A servo inside a sealed housing steers a pool robot's water jet. This shaft brings its turn out through the cover. Heights are in mm from the shaft's lower end.
- Servo: output spline with 25 teeth, 5.9 mm across, entering 3.7 mm from below.
- Cover: 8.2 mm bearing hole from 5.7 to 8.2, with a room 17 mm across below it. A lip seal for an 8 mm shaft lies from 8.2 to 13.2.
- Outer support: 8.2 mm hole from 15.35 to 17.2.
- A gear sits from 17.7 to 22.2 and is held by an M3 screw from above.
- Torque 0.45 N m, 0.9 N m at peaks, 23° each way.
- 0.5 bar of chlorinated, salty water outside, a dry room inside.
- 200,000 a year.

The seal sets the 8 mm diameter, and 0.9 N m hardly loads steel of that size. Chlorine and salt ask for stainless 316. The shape is a pin with a thick end, so I have it cold-headed and grind only the shank, where the seal runs.

The lower end is 11 mm across and 5.5 mm long, with the servo's spline formed 4 mm deep, which leaves 2.5 mm of wall round it. Its shoulder stops 0.2 mm below the cover's bearing, so the shaft can't be pulled out when the gear is serviced.

Two flats, 6 mm apart, drive the gear over 4.5 mm. They begin above the outer support, which therefore runs on a full round. The M3 thread is 6 mm deep in a blind hole. More than 9 mm of solid steel remains between it and the spline, so no water passes through the middle.

The model, in OpenSCAD:

```openscad
// Hood shaft.

$fn = 96;
eps = 0.01;

SHAFT_D = 8;
SHAFT_FLATS = 6;
SHAFT_TAP = 6;
M3_DRILL = 2.5;
TAP_RUN_OUT = 2;
SERVO_TOP = 81;

HOOD_SHAFT_TOP = 106;
HOOD_FLATS_Z = 101.5;

// the 25T output of a standard servo
SPLINE_TEETH = 25;
SPLINE_D = 5.9;
SPLINE_ROOT = 5.4;
SPLINE_PLAY = 0.06;

HOOD_SHAFT_Z = SERVO_TOP + 2.8;
COUPLING_D = 11;
COUPLING_L = 5.5;
SOCKET_DEPTH = 4;

module spline(play) {
    polygon([
        for (k = [0 : SPLINE_TEETH - 1], half = [0, 1])
            let (d = (half == 0 ? SPLINE_D : SPLINE_ROOT) + play,
                 a = 360 * (k + half / 2) / SPLINE_TEETH)
            [d / 2 * cos(a), d / 2 * sin(a)]
    ]);
}

HOOD_SHAFT_L = HOOD_SHAFT_TOP - HOOD_SHAFT_Z;
HOOD_FLATS_AT = HOOD_FLATS_Z - HOOD_SHAFT_Z;

// A blind M3 hole down from a shaft's end.
module tapped_end(top) {
    floor_z = top - SHAFT_TAP - TAP_RUN_OUT;
    rotate_extrude()
        polygon([
            [0, top + eps],
            [1.5, top + eps],
            [1.5, top - SHAFT_TAP],
            [M3_DRILL / 2, top - SHAFT_TAP],
            [M3_DRILL / 2, floor_z],
            [0, floor_z - 0.75]
        ]);
}

module hood_shaft_profile() {
    top = HOOD_SHAFT_L;
    r = SHAFT_D / 2;
    hub = COUPLING_D / 2;
    polygon([
        [0, 0],
        [hub - 0.3, 0],
        [hub, 0.3],
        [hub, COUPLING_L - 0.3],
        [hub - 0.3, COUPLING_L],
        [r, COUPLING_L],
        [r, top - 1],
        [r - 0.5, top],
        [0, top]
    ]);
}

// Carries the servo's turn through the lid's seal
module hood_shaft() {
    difference() {
        rotate_extrude() hood_shaft_profile();

        translate([0, 0, -eps])
            linear_extrude(SOCKET_DEPTH + eps) spline(SPLINE_PLAY);

        for (side = [0, 180])
            rotate([0, 0, side])
                translate([-6, SHAFT_FLATS / 2, HOOD_FLATS_AT])
                    cube([12, 6 - SHAFT_FLATS / 2, HOOD_SHAFT_L - HOOD_FLATS_AT + eps]);

        tapped_end(HOOD_SHAFT_L);
    }
}

hood_shaft();
```
